Closes the rear of a servo motor over its encoder, to IP55. Distances run rearward from the joint with the rear bracket; angles are seen from the rear, from the horizontal.

- Bracket: a 53.94 mm round deck enters by 3.7 mm and carries an O-ring with 1 mm cord, in a groove 52.4 mm across at 1.0 to 2.4 mm.
- M3 threads in the bracket on a 60.5 mm circle, at 60° and every 90° from there, 5.5 mm deep.
- Inside: circuit board 46 mm across; shaft end at 23.5 mm; wires up to 29 mm.
- Top: a 6.8 mm cable enters at 7.5 mm through a rubber bush of 8.5 mm. Its clamp has two M2.5 screws, 8.3 mm either side.
- Four M5 bolts on a 70 mm circle, at 45°, must be reached past the cover with a long key.
- Motor body 60 mm square; room 49 mm long.
- 60,000 a year.

A deep cup with a machined sealing mouth suits a die casting in A380. The outside leans 0.7° and the inside 1.5°, so it leaves the die along the axis.

The mouth is turned to 54 mm for 4 mm of its depth. That leaves the O-ring 0.8 mm of room, a 20% squeeze, and a lead-in lets the ring slide in uncut.

Corner channels run the full 34 mm, so the key passes to the M5 bolts. The cover's own M3 screws sit in recesses 9 mm deep. From seats 25 mm behind the joint, 30 mm screws with spring washers reach 4.2 mm into the bracket.

The rear wall is 2 mm thick and stands 8.5 mm behind the shaft's end, which leaves the wires their way.

The top wall is too thin for the clamp's threads, so two ribs inside thicken it. The holes stay blind and can't leak.

CAD program (CadQuery, mm):

```python
"""Encoder cover.

z runs rearward from the motor's mounting face, so the joint with the rear bracket lies at z = 90.5; y is up.
"""

from math import cos, radians, sin, tan
import cadquery as cq

FRAME = 60
HALF = FRAME / 2
FLAT_HALF = 19
CHANNEL_R = 5.5
CHANNEL_LEAN = 0.2
EDGE_R = 1.5
BAND_END = 90.5
BODY_END = 124.5
BAND_INSET = 0.2
LEAD_IN = 0.4
CLEAR = {2: 2.4, 2.5: 2.9, 3: 3.4}  # ISO 273 medium
SCREW_CIRCLE = 60.5
COVER_SCREW_ANGLE = 60
COVER_BORE, COVER_BORE_L = 54, 4
COVER_DRAFT, COVER_WALL, COVER_EDGE_R = 0.7, 2, 0.8
COVER_SEAT_Z, COVER_RECESS_R = 115.5, 3.7
COVER_RIB_W, COVER_RIB_Y, COVER_RIB_Z = 5, 23, 95.3
BLOCK_X = 98
BLOCK_SCREW_Y = 8.3
BUSH_HOLE = 8.5


def polar(r, angle):
    return r * cos(radians(angle)), r * sin(radians(angle))


def turned(point, angle):
    c, s = polar(1, angle)
    return point[0] * c - point[1] * s, point[0] * s + point[1] * c


def four(circle, angle):
    return [polar(circle / 2, angle + 90 * k) for k in range(4)]


COVER_SCREWS = four(SCREW_CIRCLE, COVER_SCREW_ANGLE)


def revolved(points):
    """A half section of (r, z) points, revolved about z."""
    return cq.Workplane("XZ").polyline(points).close().revolve(360, (0, 0, 0), (0, 1, 0))


def frame_outline(inset=0):
    """The square outline with its four bolt channels, whose walls lean like those of the motor body."""
    side, edge, corner = HALF - inset, FLAT_HALF - inset - CHANNEL_LEAN, FLAT_HALF - inset + CHANNEL_LEAN
    points = [turned(p, 90 * k) for k in range(4) for p in ((side, edge), (corner, corner), (edge, side))]
    reach = corner + 1
    return (
        cq.Sketch()
        .face(cq.Wire.makePolygon([cq.Vector(*p) for p in points], close=True))
        .vertices(">X or <X or >Y or <Y")
        .fillet(EDGE_R)
        .reset()
        .vertices(cq.selectors.BoxSelector((-reach, -reach, -1), (reach, reach, 1)))
        .fillet(CHANNEL_R + inset)
        .reset()
    )


def rounded_rects(centres, width, height, r):
    return cq.Sketch().push(centres).rect(width, height).reset().vertices().fillet(r).reset()


def tapped(d, core, thread_l, drill_l):
    """A blind tapped hole from z = 0 downward, ending in the drill's point."""
    point = core / 2 / tan(radians(70))
    return revolved([(0, 0), (d / 2, 0), (d / 2, -thread_l), (core / 2, -thread_l), (core / 2, -drill_l), (0, -drill_l - point)])


def on_top(along):
    """A workplane on the top flat of a frame piece, with its z pointing up."""
    return cq.Workplane(cq.Plane(origin=(0, HALF, along), xDir=(1, 0, 0), normal=(0, 1, 0)))


COVER_ROOM_D, COVER_ROOM_DRAFT = 53.2, 1.5
BLOCK_THREAD_L, BLOCK_DRILL_L = 4.7, 5.5
COVER_MOUTH = [(COVER_BORE / 2 + LEAD_IN, BAND_END), (COVER_BORE / 2, BAND_END + 2 * LEAD_IN), (COVER_BORE / 2, BAND_END + COVER_BORE_L)]


def cover_room(stock):
    rim, floor = BAND_END - stock, BODY_END - COVER_WALL
    lean = tan(radians(COVER_ROOM_DRAFT))
    room = revolved([(0, rim), (COVER_ROOM_D / 2 + lean * stock, rim), (COVER_ROOM_D / 2 - lean * (floor - BAND_END), floor), (0, floor)])
    # The wall steps in behind each screw recess
    steps = (
        cq.Workplane("XY", origin=(0, 0, floor))
        .pushPoints(COVER_SCREWS)
        .circle(COVER_RECESS_R + COVER_WALL + 0.4)
        .extrude(COVER_SEAT_Z - BODY_END, taper=3)
    )
    room = room.cut(steps).faces(">Z").edges().fillet(1)
    # Two ribs keep the cable block's threads blind
    rib_l = HALF - COVER_RIB_Y
    rib_centres = [(x, COVER_RIB_Y + rib_l / 2) for x in (BLOCK_SCREW_Y, -BLOCK_SCREW_Y)]
    ribs = (
        cq.Workplane("XY", origin=(0, 0, COVER_RIB_Z))
        .placeSketch(rounded_rects(rib_centres, COVER_RIB_W, rib_l, 0.5))
        .extrude(floor - COVER_RIB_Z, taper=-COVER_ROOM_DRAFT)
    )
    return room.cut(ribs)


def cover_casting(stock=0):
    """The cover as cast, with stock on its rim."""
    rim = BAND_END - stock
    cup = (
        cq.Workplane("XY", origin=(0, 0, rim))
        .placeSketch(frame_outline(BAND_INSET))
        .extrude(BODY_END - rim, taper=COVER_DRAFT)
    )
    x, y = COVER_SCREWS[0]
    centre = (x - COVER_RECESS_R + 16 / 2, y - COVER_RECESS_R + 16 / 2)
    recesses = (
        cq.Workplane("XY", origin=(0, 0, COVER_SEAT_Z))
        .placeSketch(rounded_rects([turned(centre, 90 * k) for k in range(4)], 16, 16, COVER_RECESS_R))
        .extrude(BODY_END - COVER_SEAT_Z, taper=-1.5)
    )
    cup = cup.cut(recesses).faces(">Z").edges().fillet(COVER_EDGE_R)
    return cup.cut(cover_room(stock))


mouth = revolved([(0, BAND_END), *COVER_MOUTH, (0, BAND_END + COVER_BORE_L)])
screw_holes = (
    cq.Workplane("XY", origin=(0, 0, BAND_END))
    .pushPoints(COVER_SCREWS)
    .circle(CLEAR[3] / 2)
    .extrude(COVER_SEAT_Z - BAND_END)
)
bush_hole = on_top(BLOCK_X).circle(BUSH_HOLE / 2).extrude(-6)
thread = tapped(2.5, 2.05, BLOCK_THREAD_L, BLOCK_DRILL_L).val()
block_threads = (
    on_top(BLOCK_X)
    .pushPoints([(BLOCK_SCREW_Y, 0), (-BLOCK_SCREW_Y, 0)])
    .eachpoint(lambda loc: thread.moved(loc), True)
)

cover = cover_casting().cut(mouth).cut(screw_holes).cut(bush_hole).cut(block_threads)

result = cover
```
